Two of these stand 22 mm apart at the foot of a bench magnifier's balanced arm and join the arm to its swivel pin. Take x forward from the swivel axis and y up from the base's datum. Pivot pins of 6 mm pass at (42, 78.5) and (21, 95.5), and their spacing decides how level the head stays. M6 screws into the swivel pin pass at (0, 51.5) and (0, 68.5). Cover bosses, 6.5 mm thick, pass at (34, 57) and (7, 82). On one side only, a supply socket with a nut 15 mm across corners sits at (21, 42). The covers leave room from x = -11 to 49.5 and y = 27.5 to 104.8. Together the pair carries 32 N m in its own plane, indoors. We need 40,000 a year.

The pivot spacing matters most, so all holes are pierced and the outline blanked at one stroke of the press. I use 1.52 mm S355 steel. Each plate takes 16 N m, and over the 17 mm between its swivel screws that is 940 N a screw. The bearing stress is 940 / (6 × 1.52) = 103 MPa, well under yield.

The pivot holes are 6.15 mm, a clearance fit with 0.15 mm of play on the pins before plating. The swivel holes are 6.4 mm and the boss holes 6.9 mm. A 16 mm hole clears the socket's nut. Only one side needs it, but piercing it in both lets a single die serve both plates.

The outline is a six-cornered shape with rounded corners that follows the room in the covers. It leaves at least 4 mm of metal round every hole, more than twice the thickness, so the punches do not tear the edge. The blanks are tumbled to remove burrs and zinc plated.

CAD program (CadQuery, mm):

```python
"""Base plate."""

import cadquery as cq

BOLT_HOLE = 6.4
PLATE_T = 1.52
PLATE_HOLE = 6.15
LOWER_LINK = cq.Vector(-21, 17)
BASE_PIVOT = cq.Vector(42, 78.5)
CAP_WALL = 2
CAP_HOLE = 6.9
BASE_Z, BASE_REAR = 25.5, -13
BASE_OUTLINE = [(BASE_REAR, BASE_Z, 2.5), (29, BASE_Z, 6), (51.5, 55, 70), (51.5, 84, 9.5), (18, 110.5, 9.5), (BASE_REAR, 74, 14)]
BASE_SCREWS = [(34, 57), (7, 82)]
JACK_AT = (21, 42)
JACK_ROOM = 16
SWIVEL_HOLES = (51.5, 68.5)


def plate(outline, *holes):
    """holes: a diameter and its places."""
    inset = CAP_WALL + 0.3
    part = cq.Workplane("XY").polyline([c[:2] for c in outline]).close().offset2D(-inset).extrude(PLATE_T)
    for x, y, radius in outline:
        corner = cq.selectors.NearestToPointSelector((x, y, PLATE_T / 2))
        part = part.edges("|Z").edges(corner).fillet(radius - inset)
    for diameter, places in holes:
        part = part.cut(cq.Workplane("XY").pushPoints(places).circle(diameter / 2).extrude(PLATE_T))
    return part


result = plate(BASE_OUTLINE, (PLATE_HOLE, [BASE_PIVOT, BASE_PIVOT + LOWER_LINK]), (CAP_HOLE, BASE_SCREWS), (BOLT_HOLE, [(0, y) for y in SWIVEL_HOLES]), (JACK_ROOM, [JACK_AT]))
```
